- Closes the test port of an underwater electronics housing. The port is opened for every leak check, often on deck with cold hands.
- The port, measured inward from the cap's flat face: a recess 15.2 mm across and 1.5 mm deep holds a 10 × 2 mm O-ring. Below it the hole is 10.5 mm across to a depth of 5 mm, then threaded M10 × 1.5 to 27 mm.
- The O-ring should come away with this part and not drop off.
- Neighbouring connectors leave a free circle of 34 mm round the port.
- 1 MPa from outside presses on 181 mm², or 0.18 kN inward.
- Seawater, next to anodised aluminium with a zinc anode.
- Six a year.

The load is trivial; repeated opening in salt water decides the material. 316 keeps a clean thread and clean flats where aluminium would bruise.

Hexagon bar, 19.05 mm across flats, is turned down to a 10 mm shank. The 8 mm head needs no milling, takes a spanner or socket, and its corners reach 22 mm, well inside the free circle. Even at the flats the head covers the 15.2 mm recess. It closes metal to metal on the cap, so the O-ring is always squeezed from 2 to 1.5 mm, however hard the plug is tightened.

The first 3 mm under the head are plain. The O-ring sits round this smooth part, clear of the thread. At 10 mm, the ring's own bore, nothing would make it grip and it could drop off. So the plain part is 10.3 mm across, which stretches the ring by 3% and still enters the 10.5 mm hole. Thread follows to the end of the 16 mm shank and engages over 11 mm. A 1 mm chamfer helps it start.

CAD program (CadQuery, mm):

```python
"""Vacuum plug. It shuts the port of the leak test, with an O-ring round its plain shank."""

import math

import cadquery as cq

VACUUM_PORT = 10
VACUUM_L = 16
VACUUM_SHANK = 3
VACUUM_SHANK_D = 10.3  # the plain part stretches the O-ring by 3%, so that it stays on
VACUUM_AF = 19.05
VACUUM_HEAD = 8
LEAD_IN = 1


head = cq.Workplane("XY").polygon(6, VACUUM_AF / math.cos(math.pi / 6)).extrude(VACUUM_HEAD)
port = cq.Workplane("XY").circle(VACUUM_PORT / 2).extrude(-VACUUM_L).faces("<Z").edges().chamfer(LEAD_IN)
shank = cq.Workplane("XY").circle(VACUUM_SHANK_D / 2).extrude(-VACUUM_SHANK)

result = head.union(port).union(shank)
```
